This connector body (200,000 a year) holds ten wafers, 0.78 thick at a pitch of 0.8, and guides two SFP module cards onto their contact beams. From the rear cover (x), the cage's middle (y) and its roof (z), it has x = 0 to 13.5, a width of 14.0 and z = 0.25 to 24.2, where the board has plain 1.55 holes at x, y = 1.4, -5.4 and 8.85, 5.4; further forward it may only enter the modules' open rears, 11.5 x 5 round cards of 9.2 x 1.0 ±0.1 at z = 6.3 and 17.9 that end at x = 16.9. The wafers end at x = 12.7 and hook on at 13.5, their 0.2 thick beams reach 1.2 off the card's middle and up to 1.4 when a card spreads them, cage tabs reach in to y = ±5.8 at x, z = 5.5, 6.65 and 10.3, 3.8, and up to 130 N of latch pull goes through it into the board. The wafers are of two kinds, B and A in turn from -y: each A has a spur on its roof edge, 0.6 high and back from x = 2.5, and is cut back by 0.45 at its front, at the roof and at the board, to clear a tooth. From roof to board, the four rows of beams lie 0.2 off their wafers' middles, toward +y, -y, +y and -y, and the wafers' plastic steps with them, which makes the stack 8.38 wide.

I mould it in PPS-GF40, with 0.5° of draft and hollowed sides to even out the walls.

Two noses of 11.2 x 4.7 enter the modules. Their card slots are 9.5 x 1.25 at the front, with a 0.45 funnel. Each beam has its own 0.36 groove, which leaves 0.08 a side and keeps neighbours apart.

The wafers' pocket opens to the rear and the board. Teeth in its front wall and notches in its roof set the pitch, so errors of thickness do not add up. That wall is 0.8 thick, with a window through which the hooks catch on its front.

Tracks with closed rear ends take the cage tabs and stop the body going forward. Two 1.5 posts, 4.0 long, line up the tails. At 130 N they see 130 / (2 x 1.77) = 37 MPa in shear, which needs a test.

The model, in FreeCAD:

```python
"""Housing."""

import math

import FreeCAD as App
import Part
from FreeCAD import Vector

T, R = 0.25, 0.25  # sheet, and its inside bend radius
PORT_W, PORT_H = 14.0, 8.95  # SFP cage, SFF-8432
L, W, H = 61.2, PORT_W + 2 * T, 24.2
MID, DECK = H / 2, T + PORT_H
LAP = 0.05  # play under a flange and in a slot
RELIEF = 0.3
KEY_TABS = ((5.5, 6.65), (10.3, 3.8))
KEY_Y = 5.8  # how far in they reach
DRAFT, WALL = 0.5, 0.8
HOUSING_W, HOUSING_FACE = PORT_W - 2 * LAP, L - 47.7  # an SFP module stops on the mouth, and ends 47.5 +-0.2 behind it
HOUSING_ROOF, TRACK_H = 1.9, 0.45  # inside of its roof; tracks for the shell's tabs
CARD_ZS = (DECK - 2.9, H - DECK + 2.9)  # middle of each module's card, SFF-8432
NOSE_FRONT, NOSE_W, NOSE_H = 22.5, 11.2, 4.7  # it passes inside the module's rear
CARD_SLOT, CARD_DEPTH, FUNNEL = (9.5, 1.25), 6.0, 0.45  # for the SFF-8071 card, 9.2 x 1.0 +-0.1; 1.15 high at its floor
GROOVE, GROOVE_LEAD, BEAM_ROOM = (0.36, 1.0), (0.6, 0.3), (8.3, 2.9)  # the lead-in's width and length
POCKET_XS, POCKET_Y, POCKET_Z = ((3.7, 7.5), (10.2, HOUSING_FACE + WALL)), 5.35, 9.5
POSTS, POST_D, POST_H, POST_TIP_D, POST_TIP_H = ((1.4, -5.4), (8.85, 5.4)), 1.5, 4.0, 0.9, 1.1  # for plain holes of 1.55
WAFERS, PITCH, STAGGER = 10, 0.8, 0.4
STACK_W, WAFER_FRONT = WAFERS * PITCH + STAGGER, HOUSING_FACE - WALL
TOOTH_L, TOOTH_H, TOOTH_TAPER = 0.4, 2.0, 15  # teeth in the housing's front wall: a B wafer stands between two, an A wafer behind each
SPUR_L, SPUR_H, SPUR_TAPER = 2.5, 0.6, 3  # a spur on each A wafer, in a notch of the housing's roof
WAFER_KEY = 2.8
HOOK_PLAY = 0.02
ROWS = [(card, side) for card in CARD_ZS for side in (-1, 1)]  # the four rows of beams, from roof to board
PAIR_Y, PAIR_RIB = 3 * PITCH, 13.0  # pins 12 and 13, 18 and 19; a rib of the housing runs back so far between their beams, and keeps them near 100 ohm
BEAM_ROOT = 0.6  # inner edge of a beam's root, off the card's middle; the card spreads each beam by 0.38, and by 0.2 at least


def symmetric(side):
    """Corners (x, y) of one side, and their mirror images across the x axis."""
    return [*side, *[(x, -y) for x, y in reversed(side)]]


def prism(corners, z, height):
    """A prism on corners (x, y) at z; a negative height runs down."""
    points = [Vector(x, y, z) for x, y in corners]
    return Part.Face(Part.makePolygon([*points, points[0]])).extrude(Vector(0, 0, height))


def flared(x0, x1, centres, width, height, taper):
    """Blocks of width x height at x0, which widen towards x1, or narrow if taper is negative."""
    growth = abs(x1 - x0) * math.tan(math.radians(taper))
    ends = sorted([(x0, width / 2, height / 2), (x1, width / 2 + growth, height / 2 + growth)])
    (xa, ya, za), (xb, yb, zb) = ends
    block = Part.makeWedge(-za, xa, -ya, -yb, -zb, za, xb, ya, yb, zb)
    block.rotate(Vector(0, 0, 0), Vector(1, 1, 1), -120)  # a wedge runs along y: turn it to x
    return Part.makeCompound([block.translated(Vector(0, y, z)) for y, z in centres])


def wafer_y(k):
    return (k - (WAFERS - 1) / 2) * PITCH


def row_y(row):
    """How far a row's contact lies off the middle of its wafer."""
    return STAGGER / 2 * (-1) ** row


card_floor, cards = NOSE_FRONT - CARD_DEPTH, [(0, z) for z in CARD_ZS]
grooves = [Vector(0, wafer_y(k) + row_y(row), z + side * (BEAM_ROOM[1] - GROOVE[1]) / 2) for row, (z, side) in enumerate(ROWS) for k in range(WAFERS)]
wafers_a = [wafer_y(k) for k in range(1, WAFERS, 2)]

# its flat top lies on the shell's roof, which presses it into the board
front_y = HOUSING_W / 2 - HOUSING_FACE * math.tan(math.radians(DRAFT))
housing = prism(symmetric([(0, HOUSING_W / 2), (HOUSING_FACE, front_y)]), T, H - T)
long_edges = [e for e in housing.Edges if e.CenterOfMass.z < T + 0.01 and e.BoundBox.XLength > 1]
housing = housing.makeChamfer(R + T, long_edges)

# side pockets
for x0, x1 in POCKET_XS:
    centres = [(s * (POCKET_Y + W) / 2, (x0 + x1) / 2) for s in (-1, 1)]
    pockets = flared(-H, -POCKET_Z, centres, W - POCKET_Y, x1 - x0, -DRAFT)
    housing = housing.cut(pockets.rotated(Vector(0, 0, 0), Vector(0, 1, 0), 90))  # x turns to -z, and z to x

# noses
housing = housing.fuse(flared(HOUSING_FACE, NOSE_FRONT, cards, NOSE_W, NOSE_H, -DRAFT))

# pocket for the wafers
housing = housing.cut(
    flared(WAFER_FRONT, 0, [(0, (HOUSING_ROOF + H) / 2)], STACK_W + 2 * LAP, H - HOUSING_ROOF, DRAFT)
)

# two parallel lands hold the stack at its tails
land = prism(
    [(0, STACK_W / 2 + RELIEF), (WALL, STACK_W / 2), (WAFER_FRONT, STACK_W / 2), (WAFER_FRONT, STACK_W / 2 + RELIEF)],
    H,
    -TOOTH_H,
)
housing = housing.fuse([land, land.mirror(Vector(0, 0, 0), Vector(0, 1, 0))])

# teeth, at the roof and at the board
centres = [(y + row_y(row), z) for y in wafers_a for row, z in ((0, HOUSING_ROOF + TOOTH_H / 2 - RELIEF), (3, H - TOOTH_H / 2))]
housing = housing.fuse(flared(WAFER_FRONT, WAFER_FRONT - TOOTH_L, centres, PITCH, TOOTH_H, -TOOTH_TAPER))

# notches for the spurs
housing = housing.cut(
    flared(SPUR_L + LAP, 0, [(y + row_y(0), HOUSING_ROOF) for y in wafers_a], PITCH, 2 * (SPUR_H + LAP), SPUR_TAPER)
)

# window for the keys and hooks
window_w, window_h = STACK_W + 2 * LAP, WAFER_KEY + 2 * HOOK_PLAY
housing = housing.cut(Part.makeBox(WALL, window_w, window_h, Vector(WAFER_FRONT, -window_w / 2, MID - window_h / 2)))

# room for the beams
housing = housing.cut(flared(card_floor, WAFER_FRONT, cards, *BEAM_ROOM, DRAFT))

# card slots
housing = housing.cut(flared(NOSE_FRONT, card_floor, cards, *CARD_SLOT, -DRAFT))

# their funnels
housing = housing.cut(
    flared(NOSE_FRONT, NOSE_FRONT - 1.5 * FUNNEL, cards, *[size + 2 * FUNNEL for size in CARD_SLOT], -45)
)

# a groove for each beam, with a lead-in at the rear
groove = prism(
    symmetric([(card_floor, GROOVE_LEAD[0] / 2), (card_floor + GROOVE_LEAD[1], GROOVE[0] / 2), (NOSE_FRONT, GROOVE[0] / 2)]),
    -GROOVE[1] / 2,
    GROOVE[1],
)
housing = housing.cut([groove.translated(centre) for centre in grooves])

# the rib of each signal pair runs on behind the card, to a lead-in of its own
half, tip = (PITCH - GROOVE[0]) / 2, (PITCH - GROOVE_LEAD[0]) / 2
for row in (0, 3):
    z, side = ROWS[row]
    rib = prism(
        symmetric([(PAIR_RIB, tip), (PAIR_RIB + GROOVE_LEAD[1], half), (card_floor + GROOVE_LEAD[1], half)]),
        z + side * BEAM_ROOT,
        side * GROOVE[1],
    )
    housing = housing.fuse([rib.translated(Vector(0, s * PAIR_Y + row_y(row), 0)) for s in (-1, 1)])

# tracks for the shell's tabs; their ends stop the housing
for x, z in KEY_TABS:
    centres = [(s * (KEY_Y - LAP + W) / 2, z - LAP + TRACK_H / 2) for s in (-1, 1)]
    housing = housing.cut(flared(x - LAP, HOUSING_FACE, centres, W - KEY_Y + LAP, TRACK_H, DRAFT))

# guide posts
for x, y in POSTS:
    post = Part.makeCylinder(POST_D / 2, POST_H - POST_TIP_H, Vector(x, y, H))
    post_tip = Part.makeCone(POST_D / 2, POST_TIP_D / 2, POST_TIP_H, Vector(x, y, H + POST_H - POST_TIP_H))
    housing = housing.fuse([post, post_tip])

result = housing.removeSplitter()
Part.show(result)
```
